Four of these hold a tower of circuit boards above a quadcopter's deck plate. Measure from the deck's top face, on the post's own axis.

An M3 screw comes up through the deck and stands 5 mm proud. At the top sits a board 1.6 mm thick with a 3.2 mm hole, held by an M3 x 6 screw. The edge of another board passes 4 mm from the axis, low down. Beside one of the posts a radio receiver 3 mm high lies on the deck, its side 3.5 mm from the axis. Cables between deck and tower bow up to about 26 mm, and users may fit a plate at 31 mm that needs 8 mm for itself and its screw heads. The case limits the post to 60 mm.

Worst load: the craft tips over and the tower's top takes 70 N sideways, shared by the four posts. Flying is in dry air. We need 1,600 a year.

Length first. The user's plate and screw heads end at 39 mm, so 45 mm leaves 6 mm under the tower's lowest board. Longer posts would only raise the weight and the lever in a tip-over.

The receiver allows a radius of less than 3.5 mm. A diameter of 6 mm leaves 0.5 mm of air there, 1 mm at the neighbouring board edge, and 1.5 mm of wall round an M3 thread. Each post takes 17.5 N sideways. Even as a free cantilever its tapped foot sees 17.5 x 45 / 19.9 mm³ = 40 MPa in bending, and the tower's height adds about 4 MPa of pull or push, still far below the yield of 6061-T6.

The post is turned from bright bar, so the outside needs no cut except the 0.3 mm chamfers. Both ends are drilled 9.5 mm deep and tapped to 7.5 mm, so neither screw can bottom before it clamps. With both ends alike, it can't be fitted the wrong way up. It is anodised black.

The part in OpenSCAD (millimetres):

```openscad
// Deck post.

$fn = 96;

M3 = 3;
// blind M3 holes in the post's ends
TAP_DRILL = 2.5;
TAP_DEPTH = 7.5;
DRILL_DEPTH = 9.5;
MOUTH = 0.3;  // lead-in of holes and ends
POST_D = 6;
DECK_POST_L = 45;
eps = 0.01;

// The room of a blind M3 hole that enters at z = 0 and runs down: lead-in, thread, and the drilled end.
module tapped_hole() {
    point = TAP_DRILL / 2 / tan(70);
    rotate_extrude()
        polygon([
            [0, eps],
            [0, -DRILL_DEPTH - point],
            [TAP_DRILL / 2, -DRILL_DEPTH],
            [TAP_DRILL / 2, -TAP_DEPTH],
            [M3 / 2, -TAP_DEPTH],
            [M3 / 2, -MOUTH],
            [M3 / 2 + MOUTH, 0],
            [M3 / 2 + MOUTH, eps]
        ]);
}

// Where tapped holes enter the top and the bottom of a post.
module both_ends(length) {
    translate([0, 0, length]) children();
    rotate([180, 0, 0]) children();
}

// A round post with chamfered ends.
module pillar(d, length) {
    rotate_extrude()
        polygon([
            [0, 0],
            [d / 2 - MOUTH, 0],
            [d / 2, MOUTH],
            [d / 2, length - MOUTH],
            [d / 2 - MOUTH, length],
            [0, length]
        ]);
}

difference() {
    pillar(POST_D, DECK_POST_L);
    both_ends(DECK_POST_L) tapped_hole();
}
```
